- Collects the positive output of up to three power modules and brings it to a distribution bar at the front of the rack.
- 250 A continuous, up to 950 V DC. Keep 8 mm of air to other metal.
- Datum: the plane of the modules' clips and the rack's mid-height.
- Clips: made for 5 mm bars, gripping 14 mm of an edge, at heights 18 to 42, 114 to 138 and 210 to 234.
- Insulating combs with slots of 5.2 mm hold the part at heights 68 and 260, up to 30 mm wide.
- The rack's steel front wall stands 39 to 41.5 mm in front of the clip plane. Its top edge is at height 314. Below height -308 an opening in it lets the lower group through; the nearer side of this opening is 34 mm from the middle of the bar's width.
- Distribution bar: rear face 119 mm in front of the clip plane, one M8 bolt at height 365.
- A second group lies below mid-height: clips between -54 and -270, combs at -28 and -220, bolt at -365. One design for both, 2,000 a year.

The clips set the thickness at 5 mm and the combs allow 30 of width. That section carries 250 / 150 = 1.7 A/mm², and 250 / 105 = 2.4 beside the bolt hole, so nothing larger is needed. I cut it from copper ETP, bend it twice on the brake and tin its contact faces.

The bar starts 12 above mid-height, just below the first clip, and runs straight up past all three. At height 330 it turns forward over the steel wall, with 13.5 mm of air under it. It then turns up again and lies flat against the rear of the distribution bar, where a 9 mm hole takes the M8 bolt.

Both bends are flatwise with an inside radius of 5, one thickness. The bar is symmetrical across its width, so the same piece turned upside down serves the lower group. The two ends then stand 24 mm apart, three times the air they need.

The model, in CadQuery:

```python
"""Plus riser.

z = 0 is the rack's mid-height. The plane of the clips lies at y = 130, and the front is toward -y.
"""

import cadquery as cq

THICK = 3
RACK_Y = 234
RACK_WIDE = 286
RACK_FRONT = RACK_Y - RACK_WIDE / 2
STANDOFF = 12
DC_FACE = RACK_FRONT - STANDOFF - THICK
POLE_Y = (-104, -54)
BAR = 30
BAR_T = 5
POST_HIGH = 65
DC_BAR_Y = DC_FACE - POST_HIGH
ROWS = (365, 440)

pole = 0

y, row = RACK_Y + POLE_Y[pole], ROWS[pole]

# Faces of the bar, in y and z
back, front = y + BAR_T / 2, y - BAR_T / 2
top, bottom = row - 35 + BAR_T / 2, row - 35 - BAR_T / 2

riser = (
    cq.Workplane("YZ")
    .polyline([
        (back, 12),
        (back, top),
        (DC_BAR_Y + BAR_T, top),
        (DC_BAR_Y + BAR_T, row + BAR / 2),
        (DC_BAR_Y, row + BAR / 2),
        (DC_BAR_Y, bottom),
        (front, bottom),
        (front, 12),
    ])
    .close()
    .extrude(BAR / 2, both=True)
)

# The inside radius of each bend is one thickness
for bend_y, bend_z, radius in [
    (front, bottom, BAR_T),
    (back, top, 2 * BAR_T),
    (DC_BAR_Y + BAR_T, top, BAR_T),
    (DC_BAR_Y, bottom, 2 * BAR_T),
]:
    riser = riser.edges(cq.selectors.NearestToPointSelector((0, bend_y, bend_z))).fillet(radius)

hole = cq.Workplane("XZ", origin=(0, DC_BAR_Y, row)).circle(9 / 2).extrude(-BAR_T)

result = riser.cut(hole)
```
